Two parallel rods join the nylon forefoot of a prosthetic foot to its aluminium bracket, and share the toe load equally. Distances are from the bracket's front face. Behind it the socket is 14 mm across for 18 mm, then 12 mm for a last 4.5 mm; its underside is relieved over the first 4 mm. Ahead of it the rod crosses a gap, and the nylon holds it with epoxy in a 14.25 mm bore from about 18 mm to 77.5 mm.

Each rod takes up to 667 N upward, acting 103 mm ahead of the face, and lesser loads at every step for years. It must not work loose or fret in the socket. Water can reach it. Mass at the foot is felt by the wearer, so save what you can. The yearly need is 400.

Bending at the socket's mouth decides this rod. On the stretched underside the fit ends 4 mm inside the face, so the moment there is 667 N x 107 mm = 71 N m.

Hardened 420 stainless, turned and then ground, suits both the stress and the fit. The seat is 14.015 mm, 0.015 mm over the socket, so that the socket stays shut on the rod as it bends. The tail is 12.015 mm for the narrow end, with a sloped step between them. The rod is pressed in wet with retaining compound, and epoxy brushed over its bare length keeps water from its root.

The rod is hollow, but unevenly. A 6.5 mm bore runs right through and leaves a section modulus of 257 mm³ at the mouth: 278 MPa. From the toe end an 11.5 mm bore goes 52 mm deep, where the moment is smaller. It starts 25.5 mm ahead of the face, and the stress there is 51.73 N m / 146.7 mm³ = 353 MPa if the nylon carries none of it. That is the highest in the rod, but it lies inside the nylon, away from the press fit. The narrow bore's back end opens into a window in the bracket's side, where water can run in and stand, so it must be stopped with epoxy through that window once the forefoot is bonded on. Fatigue is to be tested.

CAD program (FreeCAD, mm):

```python
"""Forefoot rod, drawn along Z about its middle, with the toe end at the top; the bracket's front face lies at z = -27.5."""

import FreeCAD as App
import Part
from FreeCAD import Vector

EDGE = 0.4  # lead-in of the rod's ends, and the room between its step and the socket's
FORE_ROD_D = 14
FORE_ROD_L = 100
FORE_TAIL_D, FORE_TAIL_L = 12, 4.5  # rod and socket step down at the back, which leaves more of the bracket's metal round the socket's end
FORE_ROD_BORES = (6.5, 11.5, 52)
FOOT_ROD_TIGHT = 0.015  # on the diameter of the rods, so that the bracket's sockets stay shut on them as they bend


def turned(outside, inside):
    """A body of revolution about Z from (radius, z) profiles."""
    points = [Vector(r, 0, z) for r, z in [*outside, *reversed(inside)]]
    face = Part.Face(Part.makePolygon(points + points[:1]))
    return face.revolve(Vector(0, 0, 0), Vector(0, 0, 1), 360)


def pin_profile(d, half):
    return [(d / 2 - EDGE, -half), (d / 2, -half + EDGE), (d / 2, half - EDGE), (d / 2 - EDGE, half)]


FORE_TAIL_R, FORE_ROD_R, FORE_STEP = (FORE_TAIL_D + FOOT_ROD_TIGHT) / 2, (FORE_ROD_D + FOOT_ROD_TIGHT) / 2, FORE_TAIL_L + EDGE - FORE_ROD_L / 2
FORE_ROD_OUT = [*pin_profile(2 * FORE_TAIL_R, FORE_ROD_L / 2)[:2], (FORE_TAIL_R, FORE_STEP), (FORE_ROD_R, FORE_STEP + FORE_ROD_R - FORE_TAIL_R), *pin_profile(2 * FORE_ROD_R, FORE_ROD_L / 2)[2:]]

narrow, wide, depth = FORE_ROD_BORES
floor = FORE_ROD_L / 2 - depth
# the wide bore ends in a drill's point, 0.18 of its diameter deep, which the narrow bore cuts short
bores = [(narrow / 2, -FORE_ROD_L / 2), (narrow / 2, floor - 0.18 * (wide - narrow)), (wide / 2, floor), (wide / 2, FORE_ROD_L / 2)]

result = turned(FORE_ROD_OUT, bores)
Part.show(result)
```
